When a robot vacuum meets a wall at about 45°, something at each front corner of its bumper should roll instead of rubbing. The bumper's corner has a radius of 13 mm, and a post hangs below it, 7.15 mm outwards from that radius's centre on the diagonal. The post is 5.4 mm across and 2.7 mm long. It ends in a 7 × 0.5 mm washer, held by a screw whose head is 5.5 mm across and 2.4 mm high. The part turns on the post and must touch the wall before the bumper's corner does. Side load is up to 25 N, with grit and hair about. It has 6.2 mm of height below the post's root before it would foul door sills. Two per robot make 200,000 a year.

Acetal slides well on a plain plastic post without grease, which would only collect dust, and it moulds in one shot.

A diameter of 12.5 mm puts the rim 7.15 + 6.25 = 13.4 mm from the corner's centre, so it stands 0.4 mm proud of the 13 mm corner and meets the wall first. The 5.8 mm bore runs loosely on the post, since grit would jam a close fit. A push takes up this play of 0.2 mm a side: pressed against the post, the rim still reaches 13.4 - 0.2 = 13.2 mm, 0.2 mm beyond the corner. A 12 mm roller with a 6 mm bore would stand only 0.15 mm proud and have 0.3 mm of play a side, so the corner would take the load and rub, with the bore still 0.15 mm short of the post.

The diameter can't grow much further. When the bumper's corner is pushed right in, the wall of the robot's base comes within about 6.6 mm of the post's axis. The roller reaches 6.25 + 0.2 = 6.45 mm that way and stays clear; 12.8 mm on a 6 mm bore would reach 6.4 + 0.3 = 6.7 mm and rub on the base.

From below, a 7.6 mm counterbore, 3.1 mm deep, swallows the washer and the screw's head, so nothing hangs under the roller to catch on a sill. The ring left above it is 2.3 mm high and carries the load: 25 N / (5.4 × 2.3 mm) is about 2 MPa, which is little for acetal. The whole part is 5.4 mm high, and its upper outside edge has a 0.6 mm chamfer.

The part in CadQuery (millimetres):

```python
"""Corner roller. z runs up from its underside; the constants ending in _Z are heights above the floor."""

import math

import cadquery as cq

DRAFT = 0.6
CORNER_ROLLER_D = 12.5  # leads the bumper's corner by 0.2 when pressed against the post
CORNER_ROLLER_Z = (15.6, 21)
CORNER_WASHER_Z = 18.5

height = CORNER_ROLLER_Z[1] - CORNER_ROLLER_Z[0]
shoulder = CORNER_WASHER_Z + 0.2 - CORNER_ROLLER_Z[0]
slope = math.tan(math.radians(DRAFT))
outer_r = CORNER_ROLLER_D / 2
bore_r = 5.8 / 2  # 0.2 of play a side on the post
recess_r = 7.6 / 2  # for the washer and screw

roller = (
    cq.Workplane("XZ")
    .polyline([
        (recess_r + shoulder * slope, 0),
        (outer_r, 0),
        (outer_r - height * slope, height),
        (bore_r, height),
        (bore_r - (height - shoulder) * slope, shoulder),
        (recess_r, shoulder),
    ])
    .close()
    .revolve(360, (0, 0), (0, 1))
    .faces(">Z")
    .edges(cq.selectors.RadiusNthSelector(-1))
    .chamfer(0.6)
)

result = roller
```
